- Guides a spring-loaded pin that a user presses to stop a rotary evaporator's shaft while its nuts are turned.
- All distances are from the shaft's axis, outward along the pin.
- Housing: a 10 mm bore through a rib at 35.8 to 39.2 and a pad from 52.8 outward. The pad's outer face is round: it lies at 59.2 in the middle of the bore, and at 58.1 to 59.8 across it. The guide goes in from outside, must stay put without screws and must not stand out of the pad.
- Pin, at rest: hardened steel, 4 mm up to 45, then 5.4 mm, with an 8 mm button from 55. A clip on it, with its outer face at 26, must stop its return.
- Travel: 3 mm inward, ended by the guide.
- Spring: 7.2 outside, under the button; 13 long at rest, 4 to 6.5 N.
- Load: hand torque of 400 N mm on the shaft, met by the pin's tip at about 18.
- 3,000 a year, used dry.

A hardened pin has to slide in this sleeve without grease, so I choose brass C360, which doesn't seize on steel and turns easily. Both bores are made from the bar in the lathe.

The sleeve runs from 26 to 58. Its inner end is the clip's stop, and its outer end lies 1.2 mm inside the pad in the middle, but only 0.1 mm at the bore's lowest edge. A casting can scatter by more than that, so the sleeve as drawn may stand out there. It must be shortened by 0.5 mm, to end at 57.5, before it is made.

The first 16 mm are bored 4.1 for the pin. The tip takes 400 / 18 = 22 N, 8 mm beyond the sleeve, so the bore's inner edge carries 22 x 24 / 16 = 33 N. From 42 outward the bore is 8.2, for spring and button. The step carries the spring, and the pin's 5.4 mm shoulder lands on it after 3 mm.

Outside, most of the length is 9.96 and slips through pad and rib. Only the last 6 mm are 10.06, and 5.2 mm of them press into the pad, or 4.7 mm once the sleeve is shortened. The press can close the 8.2 bore by a few hundredths at most, and the 8 mm button still slides. A 0.5 mm chamfer leads the sleeve in.

The part in FreeCAD (millimetres):

```python
"""Lock guide."""

import FreeCAD as App
import Part
from FreeCAD import Vector

GUIDE_OUT, GUIDE_IN = [(4.5, 26), (4.98, 26.5), (4.98, 51), (5.03, 52), (5.03, 58)], [(2.05, 26), (2.05, 42), (4.1, 42), (4.1, 58)]

# Side profile (r, z): up the outside, back down the inside
profile = GUIDE_OUT + GUIDE_IN[::-1]
points = [Vector(r, 0, z) for r, z in profile]
face = Part.Face(Part.makePolygon(points + points[:1]))
piece = face.revolve(Vector(0, 0, 0), Vector(0, 0, 1), 360)

result = piece
Part.show(result)
```
